A handwheel outside a greased gearbox drives a worm inside it through this shaft. Positions are along the shaft from the worm's mid-thread, negative toward the wheel. The wheel's hub, bored 12 mm, covers −117 to −85 mm and has a 4 mm cross hole at −95 mm. The worm, also bored 12 mm, covers −15.5 to 24 mm and has a 5 mm cross hole at 19 mm. Two bronze bushes of 12 mm bore span −64 to −17.5 mm and 24.1 to 39.1 mm; the second sits in a blind hole that ends at 41 mm. Rain must not follow the shaft in through the first bush. A hard pull on the wheel puts 19 N·m through the shaft. It is pushed in from the wheel's side, through bush and worm. 4,000 a year are required.

Everything on the shaft has a 12 mm bore and goes on from one end, so one plain diameter of 11.94 mm serves the whole 156 mm. Shoulders would only stop it from passing through the worm.

Stainless 420 resists the rain at the wheel's end and can be hardened for the bushes. The shaft is turned from bar, drilled for both cross pins, hardened and then ground.

A groove at −54 mm, 10 mm inside the bush's outer end, holds a 9.5 × 1.5 mm O-ring. It is 9.6 mm across at the bottom and 2.1 mm wide, and the ring is squeezed by a fifth in the bush's bore. This is also the weakest section: 16 × 19,000 / (π × 9.6³) = 109 MPa of shear. The wheel's sideways pull can add 350 N × 61.5 mm / 87 mm³ = 247 MPa of bending; hardened steel bears both. The ends have 0.5 mm chamfers to enter the bushes.

The model, in CadQuery:

```python
"""Worm shaft."""

import cadquery as cq

PLAY = 0.06
WORM_PIN_X = 19
WORM_PIN_D = 5
SHAFT_D = 12
SHAFT_END = 39
SHAFT_RING_X, SHAFT_GROOVE_D, SHAFT_GROOVE_W = -54, 9.6, 2.1  # for an O-ring 9.5 x 1.5
WHEEL_X = -117
WHEEL_PIN_Z, WHEEL_PIN_D = 22, 4  # a drive pin in double shear, and no overload fuse: 130 MPa at a hand's full 19 N m, elastic to 31 N m


def ring_groove(r, z, d, w):
    return [(r, z - w / 2), (d / 2, z - w / 2), (d / 2, z + w / 2), (r, z + w / 2)]


r = (SHAFT_D - PLAY) / 2
shaft = (
    cq.Workplane("XZ")
    .polyline([(0, WHEEL_X), (r - 0.5, WHEEL_X), (r, WHEEL_X + 0.5), *ring_groove(r, SHAFT_RING_X, SHAFT_GROOVE_D, SHAFT_GROOVE_W), (r, SHAFT_END - 0.5), (r - 0.5, SHAFT_END), (0, SHAFT_END)])
    .close()
    .revolve(360, (0, 0), (0, 1))
)
for z, d in ((WHEEL_X + WHEEL_PIN_Z, WHEEL_PIN_D), (WORM_PIN_X, WORM_PIN_D)):
    shaft = shaft.cut(cq.Workplane("YZ", origin=(0, 0, z)).circle(d / 2).extrude(SHAFT_D, both=True))

result = shaft
```
